Along the top of a small toy drone's hull runs a cover that also carries the power key. The hull has a recess for it, 79.4 x 17 mm and 0.6 mm deep, with a 0.7 mm floor. With x measured forward from the hull's centre, the recess runs from -33.2 to 46.2. Two cups of 3.5 mm bore, at x = -20 and 35.5, end 5.3 mm below the hull's surface; a 1.4 x 5 mm tapping screw comes up through each 1 mm floor. At x = 0 the stub of the hull's sprue may stand up to 0.3 mm above the recess's floor, within a 4 mm circle. At x = 21 the floor has a 10.4 mm opening, which runs forward, 6.2 mm wide, to x = 28.5. Under it a switch plunger, 3.4 mm across, ends 3.1 mm below the hull's surface and needs 2.5 N over 0.25 mm. A child must be able to press the key, but a carton lid must not. The craft may land on the cover with 26 N; 200,000 a year.

The key can be part of the cover if the material stands repeated bending, so I choose black PP, injection moulded in a polished cavity. That saves a separate button and spring.

A 1 mm slot frees a 9 mm round pad on a neck 4.8 mm wide. The neck is thinned from 1.0 to 0.7 mm from below, which keeps its strain near 1% at full stroke, by estimate. A 2.2 mm stem reaches down to 0.4 mm above the plunger. This gap takes up the tolerances between board and cover, so the switch is never held down. The pad is dished by 0.7 mm for the finger and its rim is flush with the crown, so a flat lid does not press it.

The cover is 1 mm thick, stands 0.4 mm proud of the hull and lies on the recess's floor, which takes the landing. Two 3.2 mm bosses enter the cups and take the screws from inside, so none shows.

The part in FreeCAD (millimetres):

```python
"""Canopy: the cover with the power key. x runs forward from the hull's centre, z up from the ground on which the drone stands."""

import math
import FreeCAD as App
import Part
from FreeCAD import Vector

DRAFT = 1
SEAM = 35.5
RING_TOP = 41.3
HULL = [                                    # x, half width, height above the seam, depth of the keel
    (-55, 11.8, 4.6, 5), (-46, 14, 9, 6.4), (-34, 16.8, 13.2, 7.4), (-20, 18.8, 16.5, 8), (-5, 19.3, 17.9, 8), (10, 18.4, 17.6, 8),
    (25, 15.8, 15.5, 8), (38, 12.8, 12.2, 7.8), (47, 10, 8.8, 7.2), (52.5, 6, 4.9, 4.9), (55, 0, 0, 0)]
TAIL, NOSE = HULL[0][0], HULL[-1][0]
HULL_LAP = 0.3                              # each half's sections start beyond the seam, which gives them draft
PILOT_D = 1.1
POST_D = 3.2
CANOPY = [(-33, 0), (-31.3, 3.5), (-25, 6.5), (-12, 8.1), (3, 8.3), (20, 7.2), (34, 5.3), (43.5, 2.8), (46, 0)]
CANOPY_PROUD = 0.4
CANOPY_T = 1
BED = CANOPY_T - CANOPY_PROUD               # the hull's wall runs on under the canopy, sunk by this much; 26 N on the crown dents it by 0.6 mm, at 15 MPa
CANOPY_SCREWS = (-20, 35.5)
CANOPY_BOSS_H = 5.7
KEY_X, KEY_D, KEY_SLOT, KEY_NECK_W, KEY_ROOT_X, KEY_TILT = 21, 9, 1, 4.8, 28.5, 10
DISH_D, DISH_DEPTH = 6.6, 0.7               # the key's rim is flush with the crown
STEM_D, STEM_GAP, KEY_NECK_T = 2.2, 0.4, 0.7   # the gap outlasts the tolerances from board to canopy
SPRUE_HOLE_D = 4
BOARD_T = 0.8
BOARD_Z = 26.5
BOARD_TOP = BOARD_Z + BOARD_T
SWITCH_H = 21


def lean(height, angle=DRAFT):
    """How far a drafted wall leans over a height."""
    return height * math.tan(math.radians(angle))


def turned(*points):
    """An outline of (radius, z), revolved about z; a third number is the radius of the arc that leads to its point."""
    edges = []
    for start, end in zip(points, points[1:] + points[:1]):
        a, b = Vector(start[0], 0, start[1]), Vector(end[0], 0, end[1])
        if len(end) == 3:
            chord, radius = b - a, end[2]
            sagitta = math.copysign(abs(radius) - math.sqrt(radius ** 2 - (chord.Length / 2) ** 2), radius)
            middle = (a + b) * 0.5 + Vector(-chord.z, 0, chord.x).normalize() * sagitta
            edges.append(Part.Arc(a, middle, b).toShape())
        else:
            edges.append(Part.LineSegment(a, b).toShape())
    return Part.Face(Part.Wire(edges)).revolve(Vector(0, 0, 0), Vector(0, 0, 1), 360)


def pin(x, d, tip, root, draft=0.5):
    """A round boss or core pin, d across at its tip and wider at its root."""
    height = abs(root - tip)
    return Part.makeCone(d / 2, d / 2 + lean(height, draft), height, Vector(x, 0, tip), Vector(0, 0, root - tip))


def pilot(mouth, depth):
    """The cored hole for a screw, with its lead-in."""
    lead, r, taper = 0.2, PILOT_D / 2, lean(depth, 0.5) / 2
    return turned((0, mouth - lead), (r + 0.3, mouth - lead), (r + taper, mouth + lead), (r - taper, mouth + depth), (0, mouth + depth))


def rib(x0, x1, width, tip, root, draft=0.5):
    """A drafted block with these sizes at its tip, growing toward its root."""
    sections = []
    for z, more in ((tip, 0), (root, lean(abs(root - tip), draft))):
        y = width / 2 + more
        sections.append(Part.makePolygon([
            Vector(x0 - more, -y, z), Vector(x1 + more, -y, z), Vector(x1 + more, y, z), Vector(x0 - more, y, z), Vector(x0 - more, -y, z)]))
    return Part.makeLoft(sections, True, True)


def spline(points, first, last, knots):
    """A cubic spline that passes the points at these knots, with the exact derivatives at its ends."""
    knots = [float(k) for k in knots]
    steps = [b - a for a, b in zip(knots, knots[1:])]
    chords = [(b - a) * (1 / h) for a, b, h in zip(points, points[1:], steps)]

    # derivatives at the inner points, for continuous curvature
    rows = [(0, first)]
    for i in range(1, len(steps)):
        h0, h1 = steps[i - 1], steps[i]
        c, d = rows[-1]
        pivot = 2 * (h0 + h1) - h1 * c
        rows.append((h0 / pivot, ((chords[i - 1] * h1 + chords[i] * h0) * 3 - d * h1) * (1 / pivot)))
    slopes = [last]
    for c, d in reversed(rows[1:]):
        slopes = [d - slopes[0] * c] + slopes
    slopes = [first] + slopes

    poles = [points[0], points[0] + first * (steps[0] / 3)]
    for i in range(1, len(steps)):
        h0, h1 = steps[i - 1], steps[i]
        poles.append(points[i] + slopes[i] * ((h0 + h1) / 3) + slopes[i + 1] * (h0 / 3) - chords[i] * h0)
    poles += [points[-1] - last * (steps[-1] / 3), points[-1]]
    curve = Part.BSplineCurve()
    curve.buildFromPolesMultsKnots(poles, [4] + [1] * (len(knots) - 2) + [4], knots, False, 3)
    return curve


def smooth(points, first, last):
    """A spline through plan points, with the directions at its ends."""
    points = [Vector(*p) for p in points]
    run = [0]
    for a, b in zip(points, points[1:]):
        run.append(run[-1] + (b - a).Length)
    return spline(points, Vector(*first).normalize(), Vector(*last).normalize(), run)


def hull_line(column, inset):
    """Points of the hull's plan (1) or crown (2), moved inward by inset."""
    line = smooth([(row[0], row[column]) for row in HULL], (HULL[1][0] - TAIL, HULL[1][column] - HULL[0][column]), (0, -1)).toShape()
    places = [line.getParameterByLength(line.Length * k / 300) for k in range(300)] + [line.LastParameter]
    points = []
    for u in places:
        along = line.tangentAt(u)
        points.append(line.valueAt(u) + Vector(along.y, -along.x, 0) * inset)
    return points


def hull_size(points, x):
    k = min(max(sum(p.x <= x for p in points), 1), len(points) - 1)
    a, b = points[k - 1], points[k]
    return a.y + (b.y - a.y) * (x - a.x) / (b.x - a.x)


def crown(x):
    """Height of the canopy's centre line."""
    return SEAM - HULL_LAP + hull_size(hull_line(2, -CANOPY_PROUD), x)


def hull(inset):
    """The hull above the seam: half ellipses, closer together toward the nose."""
    plan, top = hull_line(1, inset), hull_line(2, inset)
    sections, step = [], math.pi / 10
    for k in range(25):
        x = TAIL + inset + (NOSE - TAIL - 2 * inset) * math.sin(math.radians(87 * (k / 24) ** 0.8))
        half, high = hull_size(plan, x), hull_size(top, x)
        points = [Vector(x, half * math.cos(j * step), SEAM - HULL_LAP + high * math.sin(j * step)) for j in range(11)]
        arch = spline(points, Vector(0, 0, high * step), Vector(0, 0, -high * step), range(11)).toShape()
        sections.append(Part.Wire([arch, Part.makeLine(points[-1], points[0])]))
    return Part.makeLoft(sections, True, False, False, 8)


def canopy_prism(bottom):
    """The canopy's outline in plan, drawn upward."""
    edge = smooth(CANOPY, (0, 1), (0, -1)).toShape()
    places = [0.02, 0.05, 0.1, 0.18, 0.3, 0.42, 0.54, 0.66, 0.78, 0.88, 0.95, 0.98]
    points = [edge.valueAt(edge.getParameterByLength(edge.Length * t)) for t in places]
    points = [CANOPY[0]] + [(p.x, p.y) for p in points] + [CANOPY[-1]]
    plan = smooth(points, (0, 1), (0, -1))
    plan.join(smooth([(x, -y) for x, y in reversed(points)], (0, -1), (0, 1)))
    face = Part.Face(Part.Wire([plan.toShape()]))
    return face.translated(Vector(0, 0, bottom)).extrude(Vector(0, 0, 20))


def canopy_seat(x):
    """Where a boss of the canopy stands in its cup."""
    return round(crown(x) - CANOPY_BOSS_H, 1)


def key_slot():
    """The slot that frees the key's tongue."""
    base = Vector(KEY_X, 0, RING_TOP)
    width = KEY_NECK_W + 2 * KEY_SLOT
    neck = Part.makeBox(KEY_ROOT_X - KEY_X, width, 20, Vector(KEY_X, -width / 2, RING_TOP))
    neck = neck.makeFillet(KEY_SLOT / 2, [e for e in neck.Edges if e.BoundBox.ZLength > 19])
    slot = Part.makeCylinder(KEY_D / 2 + KEY_SLOT, 20, base).fuse(neck)
    slot = slot.cut(Part.makeCylinder(KEY_D / 2, 20, base))
    return slot.cut(Part.makeBox(KEY_D + 1, KEY_NECK_W, 20, Vector(KEY_X, -KEY_NECK_W / 2, RING_TOP)))


def reliefs():
    """Two shallow pockets in the canopy's underside."""
    neck = rib(KEY_X + KEY_D / 2 - 0.5, KEY_ROOT_X + 3.5, KEY_NECK_W + KEY_SLOT, crown(KEY_X), RING_TOP, DRAFT)   # thins the key's neck: a full stroke strains it about 1 %
    sprue = pin(0, SPRUE_HOLE_D, crown(0), RING_TOP, DRAFT)                                                       # clears the stub of the hull's sprue
    return neck.fuse(sprue).common(hull(KEY_NECK_T - CANOPY_PROUD))


r, dish = KEY_D / 2, DISH_D / 2
key_place = App.Placement(Vector(KEY_X, 0, crown(KEY_X)), App.Rotation(Vector(0, 1, 0), KEY_TILT)).toMatrix()

canopy = canopy_prism(RING_TOP - 2).common(hull(-CANOPY_PROUD))
canopy = canopy.cut(hull(BED))
canopy = canopy.cut(key_slot())

# finger pad: a rounded rim and a dish
pad = turned((0, -DISH_DEPTH - KEY_NECK_T - 0.2), (dish - 1, -DISH_DEPTH - KEY_NECK_T - 0.2), (r - 0.5, -0.85), (r - 0.2, -0.85), (dish, 0.05, -1.2), (0, 0.05))
hollow = turned((0, -DISH_DEPTH), (dish - 0.2, 0.05, -6.8), (dish - 0.2, 1), (0, 1))
canopy = canopy.fuse(pad.transformed(key_place))
canopy = canopy.cut(hollow.transformed(key_place))
canopy = canopy.cut(reliefs())

# stem down to the switch
canopy = canopy.fuse(pin(KEY_X, STEM_D, BOARD_TOP + SWITCH_H + STEM_GAP, crown(KEY_X) - DISH_DEPTH - KEY_NECK_T + 0.2))

# screw bosses
roof = hull(CANOPY_T / 2 - CANOPY_PROUD)
for x in CANOPY_SCREWS:
    seat = canopy_seat(x)
    canopy = canopy.fuse(pin(x, POST_D, seat, crown(x) + 1).common(roof))
    canopy = canopy.cut(pilot(seat, CANOPY_BOSS_H - CANOPY_T).translated(Vector(x, 0, 0)))

result = canopy
Part.show(result)
```
